This is the front disc of a backward-curved fan wheel: it takes air from a fixed inlet nozzle, turns it outward and ties together the front edges of seven steel blades. With the plane of the blades' flat front edges as datum, the nozzle's lip lies 38 mm in front and measures 222 mm outside; the blades reach from 111 to 177.5 mm radius and will be cut to follow the disc, seven jig pins on a 350 mm circle hold it while they are joined, and the wheel turns in a 450 mm circle through which the air must also leave. At 3,000 wheels a year, it runs at 2,970 rpm, may take no permanent set at 3,560 rpm, is wiped with dilute alcohol, and has to accept balancing masses on a 4 mm blind rivet at 176.5 mm radius and a 3.2 mm one at 186.5 mm.

The disc must meet the nozzle closely without touching it and guide the air round a right angle. It is drawn from a laser-cut blank of 1.52 mm S355, a weldable steel, and powder coated on the finished wheel.

The neck's bore is 227 mm, which leaves 2.5 mm round the nozzle. The neck ends 42.5 mm in front of the datum, so it overlaps the lip by 4.5 mm and little air leaks back.

A flare of 40 mm radius joins neck and rim. That is 26 times the sheet's thickness, which draws easily, and the air follows it without a sharp corner. The rim is 405 mm across and reaches 25 mm past the blade tips, where the air slows and gains pressure.

At 3,560 rpm the rim moves at 75.5 m/s, so its own hoop stress is below 7,850 × 75.5² = 45 MPa; the blades' pull comes on top. Seven 5 × 3 mm slots take the jig's pins, and holes of 4.1 and 3.3 mm take the balancing rivets.

CAD program (OpenSCAD, mm):

```openscad
// Shroud.

$fn = 96;

SHEET = 1.52;
DISC_R = 202.5;
NECK_R = 115;
NECK_H = 41;
FLARE_R = 40;
JIG_SLOT = [5, 3];
JIG_CORNER = 0.8;
JIG_R = 175;
JIG_AT = -1;
JIG_SLANT = 55;
BLADES = 7;
WEIGHT_HOLE = 4.1;
WEIGHT_R = 176.5;
WEIGHT_AT = 12;
TRIM_HOLE = 3.3;
TRIM_R = 186.5;
TRIM_AT = 200;

flat = NECK_R + FLARE_R;
neck = SHEET + FLARE_R;
top = SHEET + NECK_H;
arc_steps = 24;
eps = 0.1;

function polar(r, angle) = [r * cos(angle), r * sin(angle)];

function flare(r, from, to) = [
    for (i = [0 : arc_steps])
        [flat, neck] + polar(r, from + (to - from) * i / arc_steps)
];

module jig_slots() {
    for (i = [0 : BLADES - 1])
        rotate(JIG_AT + i * 360 / BLADES)
            translate([JIG_R, 0])
                rotate(JIG_SLANT)
                    offset(r = JIG_CORNER)
                        square(JIG_SLOT - 2 * [JIG_CORNER, JIG_CORNER], center = true);
}

module shroud() {
    difference() {
        rotate_extrude($fn = 240)
            polygon(concat(
                [[DISC_R, 0], [DISC_R, SHEET]],
                flare(FLARE_R, 270, 180),
                [[NECK_R, top], [NECK_R - SHEET, top]],
                flare(FLARE_R + SHEET, 180, 270)
            ));

        translate([0, 0, -eps])
            linear_extrude(height = SHEET + 2 * eps) {
                jig_slots();
                translate(polar(WEIGHT_R, WEIGHT_AT))
                    circle(d = WEIGHT_HOLE);
                translate(polar(TRIM_R, TRIM_AT))
                    circle(d = TRIM_HOLE);
            }
    }
}

shroud();
```
